Shin and foot of a toy robot's left leg form one hollow boot, and this half faces the other leg; it ends at the leg's middle plane, 41 mm from the robot's. With the datum on the floor in that plane (x back, y up), it meets a 6 mm thigh pin at (-5, 102), swinging ±12°; a link's eye, bored 6.25 mm and 10 mm long, at (13, 94); a 28 x 12 mm drive wheel at (26, 14), whose 4 mm stub points inward; a 20 x 14 mm idler on a 3 x 30 mm pin at (-52, 10); and a motor whose rear end stops 20.5 mm in at (-7.4, 37.4). Two 21 mm caps, bored 15.1 mm, are glued on outside at (-5, 102) and (-5, 56), 22.4 and 32.8 mm in. The outer half's four 5.2 mm screw bosses stand 1 mm past the middle plane at (-21, 70), (27.5, 74), (-70.5, 18) and (45.7, 14). The robot's 9 N may rest on one foot, children tread on it, and 60,000 are needed a year.

One rigid half shell can place all these neighbours. It is ABS, injection moulded with 2 mm walls, and everything inside stands along the pull.

The thigh's pin turns in a 6.3 mm hole, which a cap covers; both caps sit on 15 mm rings. The link's eye runs on a 5.9 mm post, of which each half carries its share. The idler's pin lies in a 3.3 mm bore with a stop behind its end. A boss 0.1 mm behind the motor keeps it from backing out.

The wheel's stub runs in a 4.5 mm bore. Its 0.25 mm of play all round leaves the wheel to its own bearings in normal use, and the boss takes over when a child treads on the foot.

The sole lies 1.5 mm above the floor, with windows for wheel and idler. Four screws enter from this side, where the other leg hides them, and ribs tie the wells at toe and heel to the wall.

The part in CadQuery (millimetres):

```python
"""Left boot inner."""

import math
import cadquery as cq

WALL = 2
THIN = 1.5
PLAY = 0.2
RUN = 0.3
DRAFT = 1
RIB_DRAFT = 0.6
SKIN_DRAFT = 2
DEEP = 45
BOSS, SCREW_CLEAR, WELL, WELL_BOSS, SPIGOT, SEAT = 5.2, 2.9, 5.3, 8, 1, 2.6  # for tapping screws 2.6 x 8
RELIEF = 0.8
KNEE_HEIGHT = 102
HIP_BACK = -5
LINK_OFFSET = (18, -8)
MOTOR_PINION = (0.5, 10, 0.3)
WHEEL_30 = (0.5, 30, -0.3)
PINION_11 = (0.5, 11, 0.3)
AXLE = 3
MOTOR_LENGTH = 25
LINK_PIN = 6
LINK_ROOT = 8
KNEE_PIN = 6
LINK_EYE = 10
SHIN = [(18, -40, 40, 30, 30), (31, -41, 42, 33, 33), (46, -35, 41, 31.5, 31.5), (56, -31.5, 39.5, 29.8, 29.8), (66, -29, 37, 27.6, 27.6), (76, -27, 33, 24.8, 24.8),
        (91, -25.5, 27, 21.8, 21.8), (98, -25, 26, 21.2, 21.2)]
FOOT = [(1.5, -74, 48, 32.5, 32.5), (5, -77, 51, 35, 35), (12, -78, 52, 36, 36), (24, -75, 51, 35.6, 35.6), (29, -72.5, 47, 34.8, 34.8), (35, -68.5, 28, 32, 32),
        (40, -63.5, 8, 28, 28), (44, -55, -2, 23, 23), (46, -45, -10, 17, 17)]
KNEE_PAD = [(75, -28.5, -22, 2.5, 2.5), (79, -30.5, -18, 7.5, 7.5), (86, -32.5, -14, 12, 12), (98.5, -34.5, -12, 15, 15), (108.5, -33, -12, 13, 13)]
KNEE_FACETS = [((-34.4, 98.5, 0), (-1, 0.5, 0.04)), ((-31, 98.5, 10), (-0.74, 0.28, 0.6))]  # a point and the outward direction of each
TOE_PLATE, INSTEP_BLOCK = (12.5, 10.5, 18), [(-49, 42), (-47, 47), (-33.5, 56.5), (-29.5, 56.5), (-36, 42)]
INSTEP_RIBS, SOLE_SEAM = (2.5, 6, 9.5, 13), (-90, 60, 25.6, 27)
TOE_BAND = [(28.5, 0), (39.5, 0), (39.1, 20), (33, 30), (29, 27)]
ANKLE, ANKLE_SEAT, KNEE_SEAT, CAP_D, CAP_RING = (-5, 56), 32.8, 22.4, 21, 15
CHEEK = [(-14, 70, 10), (6, 70, 10), (24, 30), (-33, 30)]
BOOT_SCREWS = [(-21, 70), (-70.5, 18), (45.7, 14), (27.5, 74)]
WHEEL_D = 28
WHEEL_W = 12
WHEEL_BACK = 26
IDLER_D = 20
IDLER_W = 14
IDLER_PIN = 30
IDLER_BACK = -52
TRAIN_TILT = 35
FOOT_CASE = 25.2
FOOT_ROOM = 17.2
WHEEL_STUB = 4


def sin(angle):
    return math.sin(math.radians(angle))


def cos(angle):
    return math.cos(math.radians(angle))


def tan(angle):
    return math.tan(math.radians(angle))


def polar(radius, angle, centre=(0, 0)):
    return (centre[0] + radius * cos(angle), centre[1] + radius * sin(angle))


def flipped(points):
    """The same outline on the other side of the y axis."""
    return [(-x, *rest) for x, *rest in reversed(points)]


def oblong(x0, x1, y0, y1):
    return [(x0, y0), (x1, y0), (x1, y1), (x0, y1)]


def outline(points, z=0, grow=0):
    """A closed wire through corners (x, y) or (x, y, radius), moved outward by grow."""
    spots = [cq.Vector(p[0], p[1], z) for p in points]
    hand = math.copysign(1, sum(a.x * b.y - b.x * a.y for a, b in zip(spots, spots[1:] + spots[:1])))
    corners = []
    for k, spot in enumerate(spots):
        into, out = (spot - spots[k - 1]).normalized(), (spots[(k + 1) % len(spots)] - spot).normalized()
        turn = math.atan2(into.cross(out).z, into.dot(out))
        spot = spot + (into + out).cross(cq.Vector(0, 0, hand)) * (grow / (1 + into.dot(out)))
        r = points[k][2] if len(points[k]) > 2 else 0
        r = r and max(r + grow * hand * math.copysign(1, turn), 0.2)
        leg, rise = r * math.tan(abs(turn) / 2), r / math.cos(turn / 2) - r
        corners.append([spot - into * leg, spot + (out - into).normalized() * rise, spot + out * leg] if r else [spot])
    edges = []
    for corner, following in zip(corners, corners[1:] + corners[:1]):
        if len(corner) > 1:
            edges.append(cq.Edge.makeThreePointArc(*corner))
        edges.append(cq.Edge.makeLine(corner[-1], following[0]))
    return cq.Wire.assembleEdges(edges)


def prism(points, z0, z1, draft, grow=0):
    """An outline at z0, drawn to z1; it narrows by the draft, or widens if that is negative."""
    ends = [outline(points, z0, grow), outline(points, z1, grow - abs(z1 - z0) * tan(draft))]
    return cq.Workplane(obj=cq.Solid.makeLoft(ends, True))


def turned(profile, at=(0, 0)):
    """A body of revolution about z through (radius, z)."""
    return cq.Workplane("XZ").polyline(profile).close().revolve(360, (0, 0, 0), (0, 1, 0)).rotate((0, 0, 0), (0, 0, 1), 53).translate((*at, 0))


def post(at, d, z0, z1, draft):
    """A round post, d across at z0, drawn to z1 like a prism."""
    return turned([(0, z0), (d / 2, z0), (d / 2 - abs(z1 - z0) * tan(draft), z1), (0, z1)], at)


def turned_outline(points, angle, at=(0, 0)):
    return [(at[0] + x * cos(angle) - y * sin(angle), at[1] + x * sin(angle) + y * cos(angle)) for x, y in points]


def faired(rows, count=480):
    """Rows at even steps, on curves that pass through the given ones and never overshoot them."""
    steps = [math.hypot(b[0] - a[0], max(abs(v - u) for u, v in zip(a[1:], b[1:]))) for a, b in zip(rows, rows[1:])]
    rates = [[(v - u) / h for u, v in zip(a, b)] for a, b, h in zip(rows, rows[1:], steps)]
    slopes = [rates[0], *([2 * p * q / (p + q) if p * q > 0 else 0 for p, q in zip(a, b)] for a, b in zip(rates, rates[1:])), rates[-1]]
    run, fine = [sum(steps[:k]) for k in range(len(steps) + 1)], []
    for i in range(count + 1):
        s = run[-1] * i / count
        k = min(sum(s >= r for r in run), len(steps)) - 1
        t, h = (s - run[k]) / steps[k], steps[k]
        fine.append([(1 + 2 * t) * (1 - t) ** 2 * a + t * (1 - t) ** 2 * h * p + t * t * (3 - 2 * t) * b + t * t * (t - 1) * h * q
                     for a, b, p, q in zip(rows[k], rows[k + 1], slopes[k], slopes[k + 1])])
    return fine


def arch(poles):
    """A smooth edge of two cubic spans over six poles."""
    a, b, c, d, e, f = (cq.Vector(*pole) for pole in poles)
    return cq.Edge.makeSpline([a, (c + d) * 0.5, f], tangents=[(b - a) * 3, (d - c) * 1.5, (f - e) * 3], parameters=[0, 1, 2], scale=False)


def body(rows, wall=0, full=(0.55, 0.55), sections=16):
    """The half below z = 0 of a smooth body along y, wall inside its skin. Rows: (y, x0, x1, height at +z, height at -z).
    full: how far the section fills its corners along x and z, from 0.55 (an ellipse) to 1. Sides and ends have draft."""
    fine = faired(rows)
    first, last, arches = fine[0][0], fine[-1][0], []
    for row in fine[::(len(fine) - 1) // sections]:
        share = (row[0] - first) / (last - first)
        y = row[0] + wall * (1 - 2 * share)
        near = [(r, math.copysign(math.sqrt(max(wall ** 2 - (r[0] - y) ** 2, 0)), wall)) for r in fine if abs(r[0] - y) <= abs(wall) + 1e-9]
        x0, x1, high = (way * (min if wall > 0 else max)(way * r[k] - depth for r, depth in near) for k, way in ((1, -1), (2, 1), (4, 1)))
        middle, half, lean = (x0 + x1) / 2, (x1 - x0) / 2, high * full[1] * tan(SKIN_DRAFT)
        poles = [(half, 0), (half - lean, high * full[1]), ((half - lean) * full[0], high)]
        poles = [(middle + x, y + z * tan(DRAFT) * (1 - 2 * share), -z) for x, z in poles + flipped(poles)]
        arches.append(cq.Wire.assembleEdges([arch(poles)]))
    skin = cq.Workplane(obj=cq.Solid.makeLoft(arches)).faces("%BSPLINE").val()
    edges = sorted(skin.Edges(), key=lambda e: abs(e.Center().z))
    rims, ends = edges[:2], edges[2:]
    chords = [cq.Edge.makeLine(end.startPoint(), end.endPoint()) for end in ends]
    flats = [cq.Face.makeFromWires(cq.Wire.assembleEdges(loop)) for loop in ([*rims, *chords], *zip(ends, chords))]
    return cq.Workplane(obj=cq.Solid.makeSolid(cq.Shell.makeShell([skin, *flats])).fix())


def boss(at, z0, z1, d, hole):
    """A hollow boss from its end at z0 to the wall at z1."""
    lean = abs(z1 - z0) * tan(RIB_DRAFT)
    return turned([(hole / 2, z0), (d / 2, z0), (d / 2 + lean, z1), (hole / 2 - lean, z1)], at)


def screw_post(at):
    """What stands in the room for a screw: a well with a recess for the boss."""
    recess, r = BOSS / 2 + PLAY / 2, WELL_BOSS / 2
    return turned([(0, -SPIGOT), (recess, -SPIGOT), (recess + 0.1, 1), (r, 1), (r + DEEP * tan(RIB_DRAFT), -DEEP), (0, -DEEP)], at)


def screw_seat(at):
    """What that screw needs of the skin: a sunk seat."""
    r = SCREW_CLEAR / 2
    return turned([(0, 0), (r - 0.05, 0), (r, -SEAT), (WELL / 2, -SEAT), (WELL / 2 + DEEP * tan(RIB_DRAFT), -DEEP), (0, -DEEP)], at)


def raised(points, form):
    """A panel of this outline that follows the form."""
    return prism(points, 0, -DEEP, RIB_DRAFT).intersect(form)


def sunk(points, form):
    """What a recess of this outline takes away, down to the form."""
    return prism(points, -0.5, -DEEP, -RIB_DRAFT, -0.3).cut(form)


def centres(a, b):
    return a[0] * (a[1] + b[1]) / 2


KNEE = (HIP_BACK, KNEE_HEIGHT)
HEEL_PIN = (KNEE[0] + LINK_OFFSET[0], KNEE[1] + LINK_OFFSET[1])
WHEEL_AT, IDLER_AT = (WHEEL_BACK, WHEEL_D / 2), (IDLER_BACK, IDLER_D / 2)
TRAIN = 3 * centres(PINION_11, WHEEL_30) + centres(MOTOR_PINION, WHEEL_30)  # from the axle to the motor
MOTOR_AT = polar(TRAIN, 180 - TRAIN_TILT, WHEEL_AT)
FOOT_FLOOR = FOOT_CASE - FOOT_ROOM
KNEE_INSIDE = KNEE_SEAT - 2.4


def shin(wall=0):
    """The room runs out through the top, where the thigh comes in."""
    return body(SHIN + [(SHIN[-1][0] + 2 * wall, *SHIN[-1][1:])] * (wall > 0), wall, (0.84, 0.84))


def foot(wall=0):
    return body(FOOT, wall, (0.95, 0.68), 24)


def knee_pad(wall):
    """A curved shield whose top is cut to facets."""
    pad = body(KNEE_PAD, wall, (0.5, 0.6), 12)
    for facet in KNEE_FACETS:
        point, normal = (cq.Vector(x, y, -z) for x, y, z in facet)
        plane = cq.Plane(origin=point - normal.normalized() * wall, normal=normal)
        pad = pad.cut(cq.Workplane(plane).rect(200, 200).extrude(100))
    return pad


def boot_form(wall=0):
    return (
        foot(wall)
        .union(shin(wall))
        .union(knee_pad(wall))
        .union(post(ANKLE, CAP_D + 1.5 - 2 * wall, -(ANKLE_SEAT - wall), -20, -3))
    )


def ring(at, seat):
    r = CAP_RING / 2
    return turned([(0, 1 - seat), (r + 0.02, 1 - seat), (r - 0.01, -seat - 1.5), (r - 0.3, -seat - 1.8), (0, -seat - 1.8)], at)


def boot_skin():
    high, narrow, wide = TOE_PLATE
    skin = boot_form().union(raised(CHEEK, shin(-0.7)))
    toe = foot(-RELIEF)
    for points in ([(2.6, 0), (high, 0), (high - 0.3, narrow), (3, wide)], TOE_BAND):
        plate = cq.Workplane("YZ", origin=(-90, 0, 0)).polyline([(y, -z) for y, z in points]).close().extrude(50)
        skin = skin.union(plate.intersect(toe))
    skin = skin.union(prism(INSTEP_BLOCK, 0, -9.5, 3))
    for k in INSTEP_RIBS:
        skin = skin.union(prism(turned_outline(oblong(-1, 1, -1, RELIEF), 35, polar(k, 35, INSTEP_BLOCK[1])), 0, -4.5, 3))
    skin = (
        skin.cut(sunk(oblong(*SOLE_SEAM), foot(0.4)))
        .union(post(KNEE, CAP_D + 1.5, -KNEE_SEAT, 0, -DRAFT))
        .union(ring(KNEE, KNEE_SEAT))
        .union(ring(ANKLE, ANKLE_SEAT))
        .cut(post(ANKLE, CAP_RING - 3.6, -(ANKLE_SEAT + 2), -ANKLE_SEAT, 3))
    )
    for at in BOOT_SCREWS:
        skin = skin.cut(screw_seat(at))
    return skin


def boot_room():
    room = (
        boot_form(WALL)
        .union(post(KNEE, CAP_D + 4, -KNEE_INSIDE, 0, -DRAFT))
        .union(post(KNEE, KNEE_PIN + 0.3, -(KNEE_INSIDE - 1), -(KNEE_SEAT + 1.8), RIB_DRAFT))
        .union(prism([(-22, 96), (-8, 96), (-8, 112), (-27.3, 112), (-24.6, 98.5)], -17, 0, -3))  # the thigh swings behind the knee pad
    )
    for x, half, wide in ((WHEEL_BACK, 11, WHEEL_W), (IDLER_BACK, 9, IDLER_W)):
        room = room.union(prism(oblong(x - half, x + half, 0, 6), -(wide / 2 + 0.8), 0, -3))
    room = room.union(prism([(-45, 40), (-44.5, 46), (-33, 54), (-26, 54), (-26, 40)], 0, -7.4, 3))
    for at in BOOT_SCREWS:
        room = room.cut(screw_post(at))
    room = (
        room.cut(boss(HEEL_PIN, -0.1, -25, LINK_PIN - 0.1, 2.2))
        .cut(boss(polar(0.5, -90, HEEL_PIN), -(LINK_EYE / 2 + PLAY), -25, LINK_ROOT - 0.4, 4.2))
        .cut(boss(IDLER_AT, -(IDLER_W / 2 + RUN), -36, 6.2, AXLE + RUN))
        .cut(boss(IDLER_AT, -(IDLER_PIN / 2 + PLAY), -36, 5, 2.2))
    )
    for (x, y), reach in zip(BOOT_SCREWS[1:], (-8, 8)):  # tie the wells to toe and heel
        room = room.cut(prism(oblong(x, x + reach, y - 2.7, y + 2.7), -SPIGOT - 0.2, -DEEP, -RIB_DRAFT))
    return (
        room.cut(boss(WHEEL_AT, -WHEEL_W / 2 - 2 * RUN, -36, WHEEL_STUB + 3.2, WHEEL_STUB + 0.5))
        .cut(boss(MOTOR_AT, FOOT_FLOOR - THIN - MOTOR_LENGTH - 2.1, -36, 8, 5))
    )


result = boot_skin().cut(boot_room())
```
